Two of these ride under the hood of a linear slide's slider, one at each end, and lay a steel dust strip back down as the slider moves at up to 1.3 m/s. That makes 10,000 a year.

Take the hood's ceiling as datum. A collar hangs from it, 17.08 mm across the travel by 7.08 mm along it, 2.5 mm long, with 1 mm corners; your part is held there. The strip is 20 mm wide. Its upper surface curves with a radius of 37.2 mm about a line 29.3 mm above the ceiling and 7.3 mm outward from the collar's middle. The strip's stiffness pushes back with about 1 N.

It runs dry, in paper dust, and mustn't scratch the strip.

Dry sliding on thin steel with a force of 1 N suits acetal, which needs no grease that would hold dust. The shoe is moulded and parts at its rim.

It is as wide as the strip, 20 mm, and 10 mm long. The sole is part of a cylinder of 37.15 mm radius about the strip's own centre line, so it follows the bend 0.05 mm above it instead of pressing on one edge. The sole's edges are rounded to 1.5 mm, so neither end can dig in.

The top is a socket, 17 × 7 mm and 3 mm deep. That is 0.04 mm a side smaller than the collar, so the shoe is pressed on and needs no screw. The socket is 0.5 mm deeper than the collar is long, which lets the rim seat on the ceiling.

Below the socket the shoe is hollow with 2 mm walls, so that it cools evenly in the mould and the sole keeps its curve.

The part in FreeCAD (millimetres):

```python
"""Strip shoe, placed as at the slider's front end: x runs across the travel, y outward from the slider's middle (the collar's middle is at y = 46), and the hood's ceiling is at z = 56.5."""

import math
import FreeCAD as App
import Part
from FreeCAD import Vector

RIGHT = Vector(1, 0, 0)
DOWN = Vector(0, 0, -1)
TOP_H = 48.5  # underside of the strip where it lies flat
WING_TOP_H = 56.5
STRIP_W, STRIP_T = 20, 0.1
STRIP_RISE, STRIP_CREST, STRIP_ANGLE, STRIP_LAND = 6, 24, 23, 0.2  # its way through the slider: two arcs and a short straight at each end
STRIP_SLOPE = math.radians(STRIP_ANGLE)
STRIP_R = (STRIP_RISE - STRIP_LAND * math.sin(STRIP_SLOPE)) / (2 - 2 * math.cos(STRIP_SLOPE))
STRIP_RAMP = 2 * STRIP_R * math.sin(STRIP_SLOPE) + STRIP_LAND * math.cos(STRIP_SLOPE)
SHOE_Y, SHOE_WALL, SHOE_R = (41, 51), 2, 1.5  # the shoes that lay the strip down again
SHOE_SEAT = (1.5, 3)


def oblong(x0, x1, y0, y1, r, z):
    """Outline of a rectangle with rounded corners, at height z."""
    up = Vector(0, 0, 1)
    return Part.Wire([
        Part.makeLine(Vector(x0 + r, y0, z), Vector(x1 - r, y0, z)),
        Part.makeCircle(r, Vector(x1 - r, y0 + r, z), up, 270, 360),
        Part.makeLine(Vector(x1, y0 + r, z), Vector(x1, y1 - r, z)),
        Part.makeCircle(r, Vector(x1 - r, y1 - r, z), up, 0, 90),
        Part.makeLine(Vector(x1 - r, y1, z), Vector(x0 + r, y1, z)),
        Part.makeCircle(r, Vector(x0 + r, y1 - r, z), up, 90, 180),
        Part.makeLine(Vector(x0, y1 - r, z), Vector(x0, y0 + r, z)),
        Part.makeCircle(r, Vector(x0 + r, y0 + r, z), up, 180, 270),
    ])


def shoe_outline(wall, z=WING_TOP_H, inset=0):
    """The shoe's outline, a wall inside its outer faces and drawn in by inset."""
    d = wall + inset
    return oblong(d - STRIP_W / 2, STRIP_W / 2 - d, SHOE_Y[0] + d, SHOE_Y[1] - d, max(2.5 - wall, 0.5) - inset, z)


def shoe_body(wall):
    """The hold-down shoe's outside, or with wall the room inside it. Its sole follows the strip's lower bend."""
    radius = STRIP_R - STRIP_T - wall
    inset = (WING_TOP_H - TOP_H) * math.tan(math.radians(1))
    body = Part.makeLoft([shoe_outline(wall, TOP_H, inset), shoe_outline(wall)], True, True)
    bend = Part.makeCylinder(radius, 2 * STRIP_W, Vector(-STRIP_W, STRIP_CREST + STRIP_RAMP, TOP_H + STRIP_T / 2 + STRIP_R), RIGHT)
    body = body.common(bend).Solids[0]
    sole = min(body.Faces, key=lambda f: f.CenterOfMass.z)
    return body.makeFillet(0.3 if wall else SHOE_R, sole.Edges)


outside, room = shoe_body(0), shoe_body(SHOE_WALL)
seat = Part.Face(shoe_outline(SHOE_SEAT[0])).extrude(DOWN * SHOE_SEAT[1])

result = outside.cut(room).cut(seat)
Part.show(result)
```
